This shaft takes a belt's drive into the reducer of a robot's shoulder joint, at up to 6,000 rpm and 1.7 N m. Positions count outward from the inner face of its first bearing. Two 6002 bearings, 15 mm in bore, fill 0 to 18. A pulley with a 15 mm bore follows from 18 to 34, with a recess 2 mm deep in its outer end for a washer. On the other side a rubber lip seal for an 18 mm track lies from −5 to −1, and the reducer's wave generator, with a 12 mm bore, from −20.5 to −6.5. Both hubs have 4 mm keyways and must be held against end thrust. The belt pulls sideways with up to 200 N at 26.5. The yearly need is 150.

One collar locates everything. It is 18 mm across and 6.5 long, carries the seal lip, and has the wave generator against one face and the bearings against the other. Its inner end tapers by 0.75 mm in radius over 2 mm, so the lip rides up without being cut.

The bearing journal is 15.008 mm for a light press fit and runs on under the pulley. The wave generator's seat is 11.99 mm, so that it slides on.

Each end has an M3 thread, 8 deep. The shaft stops 0.2 mm short of each hub's clamping face, so screw and washer press on the hub and not on the shaft.

Stresses are low: 1.7 N m on the 12 mm end, less its 2.4 mm keyway, gives 10 MPa, and the belt bends the journal with about 8 MPa. The fits and the seal set the sizes, so plain C45 is strong enough. It is too soft for the seal, though: the track runs at 5.7 m/s, and above 4 m/s a lip needs about 55 HRC under it, while unhardened C45 has less than 25 and would be grooved. The collar is therefore induction-hardened to 55 HRC, about 1 mm deep, so that the hard layer outlasts the grinding that follows. The track's wear is still to be tested. The shaft is turned, the keyways milled, the collar hardened, the running surfaces ground, and the whole blackened.

CAD program (CadQuery, mm):

```python
"""J2 shaft, the shoulder joint's. It lies along z, which runs outward from the arm's middle plane; the inner face of its first bearing is at z = 59.
Of C45; its collar, on which the seal runs, is induction-hardened to 55 HRC before it is ground."""

import math
import cadquery as cq

LEAD = 0.5
K5 = 0.008
SEAL_LEAD = (0.75, 2)  # the cone that a lip rides up, radial and long
KEY_SINK = 0.6
END_RECESS = 2
PITCH = {3: 0.5}

REDUCER_BORE, REDUCER_KEY = 12, 4
BEARING_WIDTH = 9
SEAL_BORE = 18
PULLEY_BORE, PULLEY_LENGTH, PULLEY_KEY = 15, 2.5 + 12 + 1.5, 4
CHEEK_WEB = 63
HUB_HALF = 55
J2_SPLINE = HUB_HALF + 1
CARTRIDGE_TOP = 14
WAVE_GAP, WAVE_HUB = 3.5, 14
HUB_PLAY, HUB_PROUD = 0.01, 0.2  # a hub slides on, and stands proud of the shaft so that the end washer clamps it
PULLEY_AT = CHEEK_WEB + CARTRIDGE_TOP

hub_end = J2_SPLINE - WAVE_GAP
start = hub_end - WAVE_HUB + HUB_PROUD
collar_end = PULLEY_AT - 2 * BEARING_WIDTH
stop = PULLEY_AT + PULLEY_LENGTH - END_RECESS - HUB_PROUD

hub_r = (REDUCER_BORE - HUB_PLAY) / 2
collar_r = SEAL_BORE / 2
journal_r = (PULLEY_BORE + K5) / 2  # the step of a shaft that carries its bearings and its pulley


def cut_keyway(body, r, keyway):
    z0, z1, width = keyway
    # The floor of a keyway in a shaft of that radius, at its middle.
    key_seat = cq.Plane((r - KEY_SINK * width, 0, (z0 + z1) / 2), (0, 0, 1), (1, 0, 0))
    return body.cut(cq.Workplane(key_seat).slot2D(z1 - z0, width).extrude(width))


def end_thread(z, way, d=3, depth=8):
    """A blind tapped hole in the end face at z, which looks up, or down."""
    core, deep = d - PITCH[d], depth + 3 * PITCH[d]
    point = deep + core / 2 * math.tan(math.radians(20))
    outline = [(0, 0), (d / 2, 0), (d / 2, depth), (core / 2, depth), (core / 2, deep), (0, point)]
    return (
        cq.Workplane("XZ")
        .polyline([(r, z - way * down) for r, down in outline])
        .close()
        .revolve(360, (0, 0), (0, 1))
    )


profile = [
    (0, start),
    (hub_r - LEAD, start),
    (hub_r, start + LEAD),
    (hub_r, hub_end),
    (collar_r - SEAL_LEAD[0], hub_end),
    (collar_r, hub_end + SEAL_LEAD[1]),
    (collar_r, collar_end - LEAD),
    (collar_r - LEAD, collar_end),
    (journal_r, collar_end),
    (journal_r, stop - LEAD),
    (journal_r - LEAD, stop),
    (0, stop),
]

shaft = cq.Workplane("XZ").polyline(profile).close().revolve(360, (0, 0), (0, 1))
shaft = cut_keyway(shaft, hub_r, (40.5, 50.5, REDUCER_KEY))
shaft = cut_keyway(shaft, journal_r, (79, 89, PULLEY_KEY))

result = shaft.cut(end_thread(start, -1)).cut(end_thread(stop, 1))
```
